- Waterproof housing of a small camera. Datum: z forward along the lens axis, from the middle of the outer clamp.
- Clamp: bore 27.1, z = ±4.1, gripping through two 25 x 1 O-rings at z = ±2.2.
- Lens: head 13 across, its rim at z = 24.1, with a 14.4 flange at z = 20 to 21 and a 13 x 1 O-ring ahead of it. Its 120 degree view must stay clear.
- Lens holder: 15 across, up to z = 13.7. Its ears seat at z = 4.7 and are held by two M1.6 screws at x = ±9.4, reaching 3 mm further. The board behind is 22.8 across.
- Rear cap: seats at z = -8. Spigot 24.5 with a 1 mm cord on a 23 floor, 1.1 to 2.6 inside the rim; then a 23.29 js7 press land, 4.0 to 7.1 inside.
- Heat: 0.7 W arrives at the ears' seat.
- 5 N on the front rim; IP67; -10 to +60 C.
- 50,000 a year.

This piece has to seal at both ends and shed heat, so I turn it from 6061 bar and anodise it black. Every bore steps down from the rear, so the seats come from one chucking.

- **Seals:** a 24.6 mm bore at the rear and 14.6 mm at the lens leave 0.8 mm for each 1 mm cord, about 20% squeeze. Tapered lead-ins guide the cords.
- **Cap:** a 23.25 mm bore gives 0.04 mm of press, and it also clears the board.
- **Grip:** the outside is 27 mm, with two grooves 1.5 mm wide and 0.7 mm deep. The wall under them is 1.175 mm.
- **Shoulder:** the face at z = 4.7 seats the ears and takes the heat. Its M1.6 holes are tapped 3.6 mm deep. They lie 12.7 mm inside the rim and need long tools.
- **Nose:** the outside curves in to a blunt face at z = 24, 0.1 mm behind the lens rim, so the view is clear.

The model, in CadQuery:

```python
"""Shell."""

import math

import cadquery as cq

BODY_D = 27
RING_D = 31.5
SEAM_Z, CURVE_Z, NOSE_Z, NOSE_D, NOSE_FILLET = -8, 7, 24, 15.8, 0.8
NOSE_BORE, EDGE = 13.2, 0.2
GROOVE_W = 1.5
GRIP_D, GRIP_Z = 25.6, (-2.2, 2.2)  # grooves for the two O-rings that the ring closes on
GLAND_D, GLAND_FRONT, GLAND_REAR = 14.6, 22.5, 19
HOLDER_BORE, LEAD_IN = 15.4, 0.8
BOARD_BORE, SEAL_BORE, SEAL_L, MOUTH_D, MOUTH_L = 23.25, 24.6, 3.4, 25.4, 1.1
SCREW_D = 1.6
SCREW_X = 9.4
TAP_DRILL, TAP_DEPTH, DRILL_DEPTH = 1.25, 3.6, 4.2
BOARD_T = 1
BOARD_Z = 1.7
EAR_T = 2
HOLDER_Z = BOARD_Z + BOARD_T
SHOULDER_Z = HOLDER_Z + EAR_T
SCREWS = [(SCREW_X, 0), (-SCREW_X, 0)]


def nose_radius():
    """The radius of the arc that runs from the cylinder to the nose face."""
    drop = (BODY_D - NOSE_D) / 2
    return ((NOSE_Z - CURVE_Z) ** 2 + drop ** 2) / (2 * drop)


def shell_outside():
    """The shell's outer profile in (r, z), from the seam to the nose fillet."""
    radius = nose_radius()
    center_r = BODY_D / 2 - radius
    # the fillet's centre, seen from the centre of the nose arc
    dz = NOSE_Z - NOSE_FILLET - CURVE_Z
    dr = math.sqrt((radius - NOSE_FILLET) ** 2 - dz ** 2)
    k = radius / (radius - NOSE_FILLET)
    return (
        cq.Workplane("XZ")
        .moveTo(BODY_D / 2 - EDGE, SEAM_Z)
        .lineTo(BODY_D / 2, SEAM_Z + EDGE)
        .lineTo(BODY_D / 2, CURVE_Z)
        .tangentArcPoint((center_r + dr * k, CURVE_Z + dz * k), relative=False)
        .tangentArcPoint((center_r + dr, NOSE_Z), relative=False)
    )


def shell_inside():
    """The shell's bores as (diameter, z), from the seam to the nose."""
    return [(MOUTH_D, SEAM_Z), (SEAL_BORE, SEAM_Z + MOUTH_L), (SEAL_BORE, SEAM_Z + SEAL_L), (BOARD_BORE, SEAM_Z + SEAL_L + LEAD_IN),
            (BOARD_BORE, SHOULDER_Z), (HOLDER_BORE + 2 * EDGE, SHOULDER_Z), (HOLDER_BORE, SHOULDER_Z + EDGE),
            (HOLDER_BORE, GLAND_REAR - LEAD_IN), (GLAND_D, GLAND_REAR), (GLAND_D, GLAND_FRONT),
            (NOSE_BORE, GLAND_FRONT), (NOSE_BORE, NOSE_Z)]


def groove(d, z):
    """The room of an O-ring's groove, from z forward."""
    return (
        cq.Workplane("XY", origin=(0, 0, z))
        .circle(RING_D / 2)
        .circle(d / 2)
        .extrude(GROOVE_W)
    )


def screw_holes(d, depth):
    """The screws' holes, from the shoulder forward."""
    return (
        cq.Workplane("XY", origin=(0, 0, SHOULDER_Z))
        .pushPoints(SCREWS)
        .circle(d / 2)
        .extrude(depth)
    )


profile = shell_outside()
for d, z in reversed(shell_inside()):
    profile = profile.lineTo(d / 2, z)
shell = profile.close().revolve(360, (0, 0, 0), (0, 1, 0))

for z in GRIP_Z:
    shell = shell.cut(groove(GRIP_D, z - GROOVE_W / 2))

shell = shell.cut(screw_holes(SCREW_D, TAP_DEPTH)).cut(screw_holes(TAP_DRILL, DRILL_DEPTH))

result = shell
```
